On a racing quadcopter a 74 g action camera needs a holder that takes the blows of frequent crashes and lets the camera out by hand. Its body is 38 mm square with R8 corners and 35.9 mm deep, with 0.8 mm chamfers; a 35.6 mm square frame round the glass stands 0.6 mm further forward. The shutter button is on top, 28 mm ahead of the back, and must stay within a fingertip's reach. The holder lies on a ramp 21 mm wide, under a 15 mm strap placed 4.5 to 19.5 mm ahead of the back. Across the ramp runs a groove 4.4 mm wide and 3.2 mm deep, centred 17.75 mm ahead of the back, which is there to stop sliding. At its rear the ramp has a backstop 16 mm high, whose face stands 1.5 mm behind the camera's back. The workshop's own printers run rigid filament only. 300 a year.

The holder must stretch, fold and spring back, so it is soft polyurethane. Rigid filament cannot do that, and 300 a year can carry one simple mould.

The mould parts at mid-length, with 0.55° of draft each way. A core forms the pocket, and the soft rear bead strips over it. One slide makes the shutter window, 16 by 13 mm, just ahead of the strap.

With the holder off the ramp, clear of the backstop, the camera enters from behind past the bead, which reaches 0.7 mm over each side: a stretch of 1.4 / 36.6 = 4%. The pocket narrows from 38.2 to 37.6 mm, so it grips at the front, where a lip stops the body but clears the glass frame.

Walls are about 2.5 mm thick. Each corner has a bumper 3 mm proud, with a slot behind its skin so that it can fold. Visors 8 mm long guard the lens above and below. An 18 by 4 mm rib underneath drops into the ramp's groove.

The model, in build123d:

```python
"""Camera cage. Soft polyurethane. It stretches over the camera, which snaps in from behind; bumpers and visors fold in a crash and spring back.

The origin is the middle of the camera's back; z runs forward along the line of sight, and +y is the top, with the shutter button."""

import math
from build123d import *

CUBE = 38
CUBE_R = 8
CUBE_L = 35.9
CUBE_EDGE = 0.8
BUTTON_Z = 28
CAGE_HALF, CAGE_L = 21.6, 37
CAGE_BACK = 1.5  # the cage reaches this far behind the camera
CAGE_PLAY, CAGE_GRIP = 0.1, 0.2  # a side: the pocket is wider than the camera at its back and tighter at its front
CAGE_LIP, CAGE_BEAD = 0.8, 0.7  # how far the front lip and the rear bead reach over the camera
CAGE_DRAFT = 0.55  # each way from the middle of its length
CAGE_MIDDLE = (CAGE_L - CAGE_BACK) / 2
CRUSH_GAP, CRUSH_SKIN = 1.4, 1.6  # slot and outer skin of each corner bumper
SHUTTER_WINDOW = (16, 13, 4)  # width, length and corner radius, for a fingertip
KEY_W = 18
KEY_L = 4
VISOR_BASE, VISOR_TIP, VISOR_L = (21.5, 2.6), (13, 2), 8  # width and thickness of each end; length
CORNER = CUBE / 2 - CUBE_R  # centres of the corner radii
BUMPER_HALF = CAGE_HALF + CRUSH_GAP + CRUSH_SKIN


def cage_section(inset):
    """The walls' outside with the four corner bumpers, set in by the draft."""
    half = BUMPER_HALF - inset
    with BuildSketch() as section:
        RectangleRounded(2 * half, 2 * half, half - CORNER)
        with PolarLocations(half, 4):
            Rectangle(2 * (BUMPER_HALF - CAGE_HALF), 2 * (CORNER + inset), mode=Mode.SUBTRACT)
        fillet(section.vertices().filter_by(lambda v: max(abs(v.X), abs(v.Y)) > half - 0.1), 1.4)
    return section.sketch


def cage_body():
    """The cage's outside: walls, corner bumpers, key and visors."""
    slope = math.tan(math.radians(CAGE_DRAFT))
    with BuildPart() as body:
        loft([Pos(0, 0, z) * cage_section(slope * abs(z - CAGE_MIDDLE)) for z in (-CAGE_BACK, CAGE_MIDDLE, CAGE_L)], ruled=True)
        with BuildLine(mode=Mode.PRIVATE) as crush:
            CenterArc((CORNER, CORNER), CAGE_HALF - CORNER + CRUSH_GAP / 2, 11, 68)
        with BuildPart(mode=Mode.PRIVATE) as slot:
            for z in (-CAGE_BACK, CAGE_MIDDLE, CAGE_L):
                with BuildSketch(Plane.XY.offset(z)):
                    SlotArc(crush.edge(), CRUSH_GAP - 2 * slope * (CAGE_L - CAGE_MIDDLE - abs(z - CAGE_MIDDLE)))
            loft(ruled=True)
        with PolarLocations(0, 4):
            add(slot.part, mode=Mode.SUBTRACT)
        with BuildSketch(Plane.XY.offset(CAGE_MIDDLE)):
            with Locations((0, -BUMPER_HALF)):
                Rectangle(KEY_W, BUMPER_HALF - CUBE / 2, align=(Align.CENTER, Align.MIN))
        extrude(amount=KEY_L / 2, both=True, taper=CAGE_DRAFT)
        for side in (-1, 1):  # visors over and under the lens
            for z, size in ((CAGE_L, VISOR_BASE), (CAGE_L + VISOR_L, VISOR_TIP)):
                with BuildSketch(Plane.XY.offset(z)):
                    with Locations((0, side * (CUBE / 2 + 1))):
                        RectangleRounded(*size, 0.8)
            loft()
    return body.part


def cage_pocket():
    """The lead-in, the bead that bears on the camera's rear chamfer, the tapering grip and the front lip."""
    half = CUBE / 2
    rings = [(-CAGE_BACK, CAGE_PLAY), (-0.4, -CAGE_BEAD), (0.2, -CAGE_BEAD), (0.2 + CAGE_BEAD + CAGE_PLAY, CAGE_PLAY),
             (CUBE_L - CUBE_EDGE + CAGE_GRIP, -CAGE_GRIP), (CUBE_L - CUBE_EDGE + CAGE_LIP, -CAGE_LIP), (CAGE_L, -CAGE_LIP)]
    with BuildPart() as pocket:
        for z, play in rings:
            with BuildSketch(Plane.XY.offset(z)):
                RectangleRounded(2 * (half + play), 2 * (half + play), CUBE_R + play)
        loft(ruled=True)
    return pocket.part


def shutter_window():
    """It flares outward, so that a fingertip sinks 1.5 deeper than the button."""
    with BuildPart() as window:
        with BuildSketch(Plane.XZ.offset(1 - CUBE / 2)):
            with Locations((0, BUTTON_Z)):
                RectangleRounded(*SHUTTER_WINDOW)
        extrude(amount=BUMPER_HALF - CUBE / 2 + 1, dir=(0, 1, 0), taper=-10)
    return window.part


with BuildPart() as cage:
    add(cage_body())
    add(cage_pocket(), mode=Mode.SUBTRACT)
    add(shutter_window(), mode=Mode.SUBTRACT)

result = cage.part
```
